Robot toy, upper arm: one of two halves that are screwed together and hold the elbow between them. The same piece must serve the left and right arms. Origin: the shoulder's axis on the joint plane; the elbow lies 43.5 mm along the arm.

- Shoulder: an 8 mm journal, square to the joint plane, widening outward; the cheek beside it is 12 mm from that plane. The housing's floor and back wall lie 10.2 mm from the journal's axis, and stop the arm at the two ends of its 90 degree swing.
- Elbow: 8 mm journals on an axis in the joint plane, across the arm. The forearm's walls end 7.3 mm to each side of the arm's centre line; a thrust pad stands 7.05 mm from it on one side, and an O-ring presses from the other. The forearm swings 90 degrees, and reaches up to 12 mm from the elbow's axis toward the shoulder.
- Other half: one 2.6 x 8 tapping screw, 17 mm from the shoulder, in a tube whose end is a socket 5.8 mm wide and 1.2 mm deep.
- The hand may be pulled with 90 N.
- Two for each toy, 100,000 a year.

To serve both arms the piece is symmetrical about its centre line, so one ABS mould makes all 100,000.

It is a shell with 1.6 mm walls, 20 mm high at the shoulder. Toward the elbow it steps down to 14 mm, which clears the forearm's walls by 0.3 mm on each side. Its end is rounded about the elbow's axis, so the forearm can swing round it.

Each of those narrow walls has half of the elbow's 8.5 mm bore in its edge; the other half piece closes the bore. Over the pair, a 90 N pull bears on two walls: 90 / (2 x 1.6 x 8) = 3.5 N/mm², which is little for ABS.

At the shoulder, the eye is 8.5 mm at its outer end and widens toward the joint plane, so that it draws off the core. A low collar round it stands 0.05 mm short of the cheek and takes the side thrust. The screw's boss ends in a tip that locates the other half.

The model, in FreeCAD:

```python
"""Upper arm outer."""

import math
import FreeCAD as App
import Part
from FreeCAD import Vector

THIN = 1.6  # the arm's walls
DRAFT = 1.0
FINE_DRAFT = 0.7  # deep polished shells, ribs and bosses
GAP = 0.3  # between shells that move
LINE_W, LINE_DEPTH = 0.6, 0.4  # panel lines
PILOT_D = 2.15
BOSS_D = 5.6
NEST = 1.2
LEAD_IN = 0.3
THRUST_GAP = 0.05
RING_SEAT_D = 13.2
EYE_D = 8.5
UPPER_ARM_L = 43.5
FORK_HALF, ARM_HALF_H, KNUCKLE_HALF_H, UPPER_ARM_SCREW_X = 12, 10, 7, -17
ARM_HALF_W, ARM_COLLAR = FORK_HALF - GAP, FORK_HALF - THRUST_GAP
X, Y, Z = Vector(1, 0, 0), Vector(0, 1, 0), Vector(0, 0, 1)


def rod(x, diameter, start, end, taper=0.0):
    """A round of that diameter at start, which widens by its draft toward end."""
    length = abs(end - start)
    base, way = Vector(x, 0, start), Z * math.copysign(1, end - start)
    if not taper:
        return Part.makeCylinder(diameter / 2, length, base, way)
    return Part.makeCone(diameter / 2, diameter / 2 + length * math.tan(math.radians(taper)), length, base, way)


def drafted_block(x_min, x_max, half, height):
    """A block on the joint face, its sides and its -x end drawn in by their draft."""
    lean = height * math.tan(math.radians(FINE_DRAFT))
    block = Part.makeWedge(x_min, 0, -half, lean - half, x_min + lean,
                           x_max, height, half, half - lean, x_max)
    return block.rotated(Vector(), X, 90)


def screw_boss(half, x, face, root):
    """A boss from a wall to the joint face; its tip nests in the tube of the other half."""
    tip = face - NEST
    half = half.multiFuse([
        rod(x, BOSS_D, face, root, FINE_DRAFT),
        rod(x, BOSS_D - 2 * LEAD_IN, tip, tip + LEAD_IN, 45),
        rod(x, BOSS_D, tip + LEAD_IN, face),
    ]).removeSplitter()
    return half.cut(rod(x, PILOT_D, tip, root - 0.3, -FINE_DRAFT))


def upper_arm_body(depth=0.0):
    """About the shoulder's axis, the elbow toward -x, joint face down."""
    r, w, k = ARM_HALF_H - depth, ARM_HALF_W - depth, KNUCKLE_HALF_H - depth
    step, end = FORK_HALF + 0.2 - UPPER_ARM_L + depth, -UPPER_ARM_L - w

    lean = w * math.tan(math.radians(FINE_DRAFT))
    shoulder = Part.makeCone(r, r - lean, w, Vector(), Z, 180).rotated(Vector(), Z, -90)
    arm = shoulder.multiFuse([
        drafted_block(step, 0, r, w),
        drafted_block(end - 1, step + 1, k, w),
    ]).removeSplitter()

    # the side view, round about the elbow's axis
    top, low = Vector(-UPPER_ARM_L, -15, w), Vector(end, -15, 0)
    crown = Vector(-UPPER_ARM_L - w * math.sqrt(0.5), -15, w * math.sqrt(0.5))
    front_low, front_top = Vector(20, -15, 0), Vector(20, -15, w)
    outline = Part.Wire([
        Part.Arc(top, crown, low).toShape(),
        Part.LineSegment(low, front_low).toShape(),
        Part.LineSegment(front_low, front_top).toShape(),
        Part.LineSegment(front_top, top).toShape(),
    ])
    return arm.common(Part.Face(outline).extrude(Y * 30)).removeSplitter()


def upper_arm_skin():
    skin = upper_arm_body()
    for x in (-10.5, -23.5):
        skin = skin.cut(Part.makeBox(LINE_W, 24, LINE_DEPTH, Vector(x - LINE_W / 2, -12, ARM_HALF_W - LINE_DEPTH)))
    return skin.fuse(rod(0, RING_SEAT_D, ARM_COLLAR, ARM_HALF_W, 10)).removeSplitter()


def upper_arm_half():
    half = upper_arm_skin().cut(upper_arm_body(THIN))
    half = half.fuse(rod(0, EYE_D + 3, ARM_HALF_W - 4, ARM_HALF_W - 1, 3)).removeSplitter()
    half = half.cut(rod(0, EYE_D, ARM_COLLAR, 0, DRAFT))
    return half.cut(Part.makeCylinder(EYE_D / 2, 30, Vector(-UPPER_ARM_L, -15, 0), Y))


half = screw_boss(upper_arm_half(), UPPER_ARM_SCREW_X, 0, ARM_HALF_W - THIN + 0.3)

result = half.removeSplitter()
Part.show(result)
```
